The middle joint of a prosthetic finger bends on two parallel pins. This link holds them. It lies on the gripping side, where it touches what is held, and should catch neither cloth nor skin.

Datum: first pin's axis; x toward the second, z toward the muscle.

- Pins: 1.5 x 12 mm, 8 mm apart, fixed here, entering from one flank only. The last 1.5 mm of each is knurled to 1.58 mm, and bites into the cheek that it enters by.
- Lugs on the pins: 2.3 mm radius, 7.8 mm wide. Each has a flat end face 2.3 mm past its pin toward the link's middle, which reaches z 4 at its sides and z 2.1 in its middle, and an underside that slopes 26° down from the pin.
- Travel on each pin: 2° beyond straight to 35° shut, with stops.
- Muscle: 9 mm thick, its axis at z 7.
- Room: the shells clear 4.1 mm beyond each pin along x, but only 3.4 mm toward the back.
- Sole: a rubber pad 0.8 mm thick, glued on the palm side and low on the flanks; the link grips through it.
- Load: 5 N at a tip 51 mm away.
- Used in four fingers: 80 a year.

Since the link is touched, it is a smooth closed lozenge with a pocket for a lug at each end, and no fork that opens to the grip.

It is 14.6 mm long and 13 mm wide, with its edges rounded at 2.1 mm. The pockets are 8.1 mm wide, so each cheek is 2.45 mm thick. The room round a lug's eye is 0.4 mm, because the lug's underside is printed on supports. That leaves a 1 mm floor on the palm side and 2.6 mm of web between the eyes.

The pocket's own walls are the stops. A lug's end face meets the web at 2° past straight, and its sloping underside meets the end of the floor at 35°. A trough of 9.2 mm in the back lets the muscle lie 7 mm above the pins.

ABS, printed solid. The pin seats are drilled blind from one flank, so the other stays closed.

CAD program (FreeCAD, mm):

```python
"""Link. A middle joint's link, closed on the palm side and on the flank at -y, with a pocket for a lug at each end; origin on its first pin."""

import math
import FreeCAD as App
import Part
from FreeCAD import Vector

GAP = 0.3  # between printed faces that move
TUBE_D = 8
CLOTH = 0.5
MUSCLE_D = TUBE_D + 2 * CLOTH
PITCH, RADIUS, WIDTH = 8, 3.3, 13
LUG_RADIUS, LUG_WIDTH = 2.3, 7.8
DROP, PAST, SHUT = 7, 2, 35
PIN_D, PIN_LENGTH = 1.5, 12
LOZENGE_BACK = 4.4  # the height of the link's back before it is rounded
LEAD_IN = 0.3
LOZENGE_UNDER, LOZENGE_SHOULDER, LOZENGE_CORNERS, LOZENGE_EDGE = 3.7, 2, (2.5, 3, 10), 2.1  # from the pins; radii at the palm side, shoulder and back
LOZENGE_PLAY = 0.4  # round the eye of a lug, whose underside is printed on supports
THROAT = 26

ALONG_Y = Vector(0, 1, 0)


def outline(corners):
    """A flat face through corners (x, z, radius)."""
    points, edges, ends = [Vector(c[0], 0, c[1]) for c in corners], [], []
    for k, corner in enumerate(corners):
        here, radius = points[k], corner[2]
        back = (points[k - 1] - here).normalize()
        on = (points[(k + 1) % len(points)] - here).normalize()
        half = back.getAngle(on) / 2
        reach = radius / math.tan(half)
        ends.append((here + back * reach, here + on * reach))
        if k:
            edges.append(Part.LineSegment(ends[-2][1], ends[-1][0]).toShape())
        middle = here + (back + on).normalize() * (radius * (1 / math.sin(half) - 1))
        edges.append(Part.Arc(ends[-1][0], middle, ends[-1][1]).toShape())
    edges.append(Part.LineSegment(ends[-1][1], ends[0][0]).toShape())
    return Part.Face(Part.Wire(edges))


def thicken(face, width):
    """A face in the xz plane, extruded to both sides of it."""
    return face.translated(Vector(0, -width / 2, 0)).extrude(Vector(0, width, 0))


def rod(d, a, b):
    """A cylinder from a to b."""
    way = b - a
    return Part.makeCylinder(d / 2, way.Length, a, way)


def polar(radius, turn):
    return Vector(radius * math.cos(math.radians(turn)), 0, radius * math.sin(math.radians(turn)))


def lead_in(d, mouth, size=LEAD_IN):
    """The chamfer of a bore that opens toward +y at mouth."""
    return Part.makeCone(d / 2, d / 2 + size + 0.1, size + 0.1, mouth - ALONG_Y * size, ALONG_Y)


def pin_seat(x):
    """A pin's seat in two cheeks, parallel to the y axis. It is blind."""
    mouth = Vector(x, WIDTH / 2, 0)
    return [rod(PIN_D, mouth - ALONG_Y * PIN_LENGTH, mouth + ALONG_Y), lead_in(PIN_D, mouth)]


def muscle_room():
    """The trough in a link's back."""
    return rod(MUSCLE_D + 0.2, Vector(-8, 0, DROP), Vector(16, 0, DROP))


def lozenge():
    """The smooth outside of a middle joint's link."""
    rear, front, (under, shoulder, back) = -RADIUS, PITCH + RADIUS, LOZENGE_CORNERS
    form = thicken(outline(((rear, -LOZENGE_UNDER, under), (front, -LOZENGE_UNDER, under), (front, LOZENGE_SHOULDER, shoulder),
                            (PITCH / 2, LOZENGE_BACK, back), (rear, LOZENGE_SHOULDER, shoulder))), WIDTH)
    flanks = [e for e in form.Edges if abs(e.CenterOfMass.y) > WIDTH / 2 - 0.01]
    return form.makeFillet(LOZENGE_EDGE, flanks)


eye, lip = LUG_RADIUS + LOZENGE_PLAY, THROAT + SHUT
stop = [App.Rotation(Vector(0, 1, 0), PAST).multVec(Vector(LUG_RADIUS, 0, z)) for z in (0, 8)]
room = LUG_WIDTH + GAP
corners = [Vector(0, 0, -eye + 0.02), *stop, Vector(-8, 0, 8), polar(8, 180 + lip),
           Vector(-(eye - 0.02) / math.tan(math.radians(lip)), 0, -eye + 0.02)]
throat = thicken(Part.Face(Part.makePolygon(corners + corners[:1])), room)
pocket = rod(2 * eye, Vector(0, room / 2, 0), Vector(0, -room / 2, 0)).fuse(throat).removeSplitter()
far_pocket = pocket.rotated(Vector(0, 0, 0), Vector(0, 0, 1), 180).translated(Vector(PITCH, 0, 0))

link = lozenge()
for tool in [pocket, far_pocket, muscle_room(), *pin_seat(0), *pin_seat(PITCH)]:
    link = link.cut(tool)

result = link.removeSplitter()
Part.show(result)
```
